Design the holder for a levelling valve that senses the height of a granite table beside its air spring; three go into each machine, 90 a year. Measured from the spring's axis and the top of its steel floor plate, the valve's flat back stands at 270 mm, facing outward, with two M5 threads one above the other at heights of 140 and 180 mm, while the floor plate offers two M6 threads at 305 mm, 32 mm apart. The valve takes up most of the space between its back and the spring, weighs 350 g and is pressed down by its feeler with about 10 N, indoors at floor level.

An angle does this job: an upright behind the valve and a foot on the floor plate. The valve and the spring fill the inner side, so the foot points outward, where a key can reach its screws.

The load is small. About 13.5 N acts some 22 mm from the middle of the sheet, which is 0.3 Nm. In a section 56 mm wide and 4 mm thick that makes 2 MPa, so the sheet is chosen for stiffness and for knocks at floor level, not for strength.

The upright is 195 mm high and backs the valve past its upper screw. The foot is 50 mm long. One bend with a 5 mm inside radius joins them, and all four holes are cut in the flat: 5.5 mm for the valve, 6.6 mm for the foot. It is mild steel, laser-cut, bent and powder-coated, with no welding and no tapped holes.

CAD program (CadQuery, mm):

```python
"""Valve bracket."""

import cadquery as cq

DAMPER_D = 420
VALVE_X = DAMPER_D / 2 + 60
BRACKET_T = 4
METRIC = {5: 5.5, 6: 6.6}  # clearance hole diameters

VALVE_BRACKET_FEET = [(VALVE_X + 35, -16), (VALVE_X + 35, 16)]  # (x, y), M6
VALVE_SCREWS = [(0, 140), (0, 180)]  # (y, z), M5

x = VALVE_X
t = BRACKET_T
r = 5  # inside bend radius

# The bent sheet
bracket = (
    cq.Workplane("XZ")
    .polyline([(x, 195), (x, 0), (x + 50, 0), (x + 50, t), (x + t, t), (x + t, 195)])
    .close()
    .extrude(28, both=True)
)
bracket = bracket.edges(cq.selectors.NearestToPointSelector((x + t, 0, t))).fillet(r)
bracket = bracket.edges(cq.selectors.NearestToPointSelector((x, 0, 0))).fillet(r + t)

# The clearance holes
feet = cq.Workplane("XY").pushPoints(VALVE_BRACKET_FEET).circle(METRIC[6] / 2).extrude(t)
valve = cq.Workplane("YZ", origin=(x, 0, 0)).pushPoints(VALVE_SCREWS).circle(METRIC[5] / 2).extrude(t)

result = bracket.cut(feet).cut(valve)
```
